Two gearmotors lie end to end across a small robot, each in an open cradle, and one part must hold both down with a single M2.5 screw. Take the middle of the axle, level with the gearboxes' tops, as datum. The gearboxes are 10 mm wide and reach from 23.5 to 32.5 mm out on each side; their outer faces must stay against shoulders there. The cradles' beds begin 23 mm out. The motor cans run inward to 8.5 mm, as high as the gearboxes, and mustn't be squeezed. The screw's post stands in the middle, its top 1.55 mm below datum. A wheel 9 mm outside each gearbox can push up with 4.5 N. Two of these parts are needed a year.

One screw and two seats suggest a sprung bridge. The wheel's push levers over the cradle's inner edge: 4.5 x 18.5 / 6.5 = 13 N at the clamp, so I aim well above that.

The bridge is milled from 7075-T6 with 3 mm pads at its ends. Its middle reaches down 1.2 mm, which leaves 0.35 mm to the post. The screw pulls that gap shut, and bending the 5 mm wide arms puts about 65 N on each gearbox. The arms see roughly 180 MPa, far below this alloy's yield, so they keep their spring.

Between pads and middle the underside is 0.6 mm higher, clear of the cans. The pads' grip holds the motors against their shoulders: with friction of 0.2 above and below, it takes an inward push of 2 x 65 x 0.2 = 26 N. The thick middle ends 0.3 mm from each can, so a harder knock can shift a motor by that much and no more; its lower edges are chamfered to slip between the cans.

CAD program (build123d, mm):

```python
"""Motor clamp."""

from functools import cache
from build123d import *

CORNER_R = 3.2
LEAD_IN = 0.4
MOTOR_Y = 32.5
MOTOR_L = 24
CLAMP_W, CLAMP_WAIST, CLAMP_BOSS_D, CLAMP_PAD_L, CLAMP_T = 9.8, 5, 7, 3, 3.7
HOOK_H, HOOK_PLAY, CLAMP_RELIEF = 1.2, 0.3, 0.6
CLEAR = {2: 2.4, 2.5: 2.9, 3: 3.4}
BOTTOM = (Align.CENTER, Align.CENTER, Align.MIN)
TOP = (Align.CENTER, Align.CENTER, Align.MAX)


def blended(sketch, radius):
    """The outline with its hollow corners rounded (its outer corners, for a negative radius)."""
    with BuildSketch() as plan:
        add(sketch)
        offset(amount=radius)
        offset(amount=-radius)
    return plan.sketch


@cache
def clamp_plan():
    with BuildSketch() as plan:
        Rectangle(CLAMP_WAIST, 2 * MOTOR_Y)
        Circle(CLAMP_BOSS_D / 2)
        with GridLocations(0, 2 * MOTOR_Y - CLAMP_PAD_L, 1, 2):
            RectangleRounded(CLAMP_W, CLAMP_PAD_L, 1)
    return blended(plan.sketch, CORNER_R)


@cache
def make_motor_clamp():
    """A bridge over the two motors of an axle; z = 0 bears on the gearboxes' outer ends and clears the cans. Its chamfered middle stops the motors if they slip inward by HOOK_PLAY."""
    hook = MOTOR_Y - MOTOR_L - HOOK_PLAY
    with BuildPart() as clamp:
        extrude(Pos(Z=-HOOK_H) * clamp_plan(), HOOK_H + CLAMP_T)
        with Locations(*[(0, j * (hook + MOTOR_L)) for j in (1, -1)]):
            Box(CLAMP_W, 2 * MOTOR_L, HOOK_H, align=TOP, mode=Mode.SUBTRACT)
        with Locations(*[(0, j * (hook + MOTOR_Y - CLAMP_PAD_L) / 2) for j in (1, -1)]):
            Box(CLAMP_W, MOTOR_Y - CLAMP_PAD_L - hook, CLAMP_RELIEF, align=BOTTOM, mode=Mode.SUBTRACT)
        ends = clamp.edges().group_by(Axis.Z)[0].filter_by(Axis.X).sort_by(Axis.Y)
        chamfer([ends[0], ends[-1]], LEAD_IN)
        Hole(CLEAR[2.5] / 2)
    return clamp.part


result = make_motor_clamp()
```
